A gear is wanted that takes power for a cleaning brush from a toothed ring on a robot's drive wheel.

- Ring: 48 external teeth, module 1.5, pressure angle 20°, profile shift −0.3, teeth thinned by 0.125 mm.
- Centre distance: 46.5 mm.
- Along the shaft, from the hull's side: ring teeth from 12 to 20 mm, a bearing flange up to 11.3, and the wheel's web from 20 on.
- Shaft: 8 mm, ground, with a flat 3.1 mm from its axis between 11.5 and 19.3.
- Torque: 0.3 N m at most, either way, at about 66 rpm.
- The gear runs open in pool water with fine sand, without grease, and must not work loose on the shaft.
- 40,000 a year.

The centre distance gives the tooth count: 2 × 46.5 / 1.5 − 48 = 14. So few teeth would be undercut without shift. They need at least 0.18, and the +0.3 that matches the ring covers it. Each tooth is thinned by 0.125 mm, for 0.25 mm of backlash in all, which lets sand pass.

Strength is easy: 0.3 N m at a pitch radius of 10.5 mm is 29 N. Wear and rust decide the material, so I take stainless steel. The gear has the same section from end to end, which suits pressing and sintering, and at 40,000 a year that saves all tooth cutting.

It is 8 mm wide, from 11.5 to 19.5, and clears the flange by 0.2 and the web by 0.5 mm. The bore is 7.975 mm, a press fit on the shaft, with a flat that carries the torque. Both ends of the bore are chamfered to start the press. About 5 mm of metal remain between bore and tooth roots.

CAD program (build123d, mm):

```python
"""Brush pinion."""

import math
from build123d import *

UP, DOWN = (0, 0, 1), (0, 0, -1)
DRAFT = 1.0
MODULE, SHIFT, BACKLASH, GEAR_W = 1.5, 0.3, 0.25, 8.0
BRUSH_TEETH = 14
PINION_AT = 11.5
SHAFT_D = 8.0
SHAFT_FLAT = 3.1


def tan(degrees):
    return math.tan(math.radians(degrees))


def polar(r, degrees, z=0.0):
    return Vector(r * math.cos(math.radians(degrees)), r * math.sin(math.radians(degrees)), z)


def outline(points):
    """A flat face through corners, with its normal up."""
    face = Face(Wire.make_polygon(points))
    return face if face.normal_at().Z > 0 else Face(Wire.make_polygon(points[::-1]))


def prism(face, root, tip, draft=DRAFT):
    """The face, drawn from height root to height tip; it narrows on the way."""
    way = Vector(0, 0, abs(tip - root))
    solid = Solid.extrude_taper(face, way, draft) if draft else Solid.extrude(face, way)
    return Pos(0, 0, root) * (solid if tip > root else solid.mirror(Plane.XY))


def rib(xs, ys, root, tip, draft=0.6):
    (x0, x1), (y0, y1) = sorted(xs), sorted(ys)
    return prism(outline([(x0, y0), (x1, y0), (x1, y1), (x0, y1)]), root, tip, draft)


def turned(profile, at=(0, 0, 0), axis=UP):
    """A solid of revolution through (radius, height) corners."""
    return Plane(at, z_dir=axis).location * Solid.revolve(Face(Wire.make_polygon([(r, 0, z) for r, z in profile])), 360, Axis.Z)


def peg(at, axis, d, length, draft=0.6):
    return turned([(0, 0), (d / 2, 0), (d / 2 - length * tan(draft), length), (0, length)], at, axis)


def flatted(d, flat, z0, z1, draft=0.0):
    """A round with a flat toward +x."""
    return peg((0, 0, z0), UP, d, z1 - z0, draft) & rib((-d, flat), (-d, d), z0, z1, draft)


def flatted_bore(d, flat, z0, z1, draft=0.0):
    return [flatted(d, flat, z0, z1, draft), *(peg((0, 0, z), way, d + 0.8, 0.5, 45) for z, way in ((z0, UP), (z1, DOWN)))]


def flank(teeth, shift, r):
    """Half the angle that an involute tooth takes at radius r."""
    involute = lambda a: math.tan(a) - a
    pitch_r, pressure = MODULE * teeth / 2, math.radians(20)
    thick = MODULE * (math.pi / 2 + 2 * shift * math.tan(pressure)) - BACKLASH / 2
    return math.degrees(thick / 2 / pitch_r + involute(pressure) - involute(math.acos(min(pitch_r * math.cos(pressure) / r, 1))))


def toothed(teeth, shift, virtual=None, lay=polar):
    """A gear's outline, with a tooth toward +x. A bevel gear has the teeth of its virtual spur gear."""
    count = virtual or teeth
    root, tip = MODULE * (count / 2 - 1.25 + shift), MODULE * (count / 2 + 1 + shift)
    base = max(MODULE * count / 2 * math.cos(math.radians(20)), root)
    edges = []
    for k in range(teeth):
        at = lambda r, way, step=0: lay(r, 360 * (k + step) / teeth + way * flank(count, shift, r) * count / teeth)
        for way in (-1, 1):
            edges.append(Edge.make_three_point_arc(at(base, way), at((base + tip) / 2, way), at(tip, way)))
            if base > root:
                edges.append(Edge.make_line(at(root, way), at(base, way)))
        edges += [Edge.make_line(at(tip, -1), at(tip, 1)), Edge.make_line(at(root, 1), at(root, -1, 1))]
    return Wire(edges)


BRUSH_BORE = (SHAFT_D - 0.025, SHAFT_FLAT)  # diameter and flat

with BuildPart() as pinion:
    with BuildSketch(Plane.XY.offset(PINION_AT)):
        add(Face(toothed(BRUSH_TEETH, SHIFT)))
    extrude(amount=GEAR_W, dir=UP)
    add(flatted_bore(*BRUSH_BORE, PINION_AT, PINION_AT + GEAR_W), mode=Mode.SUBTRACT)

result = pinion.part
```
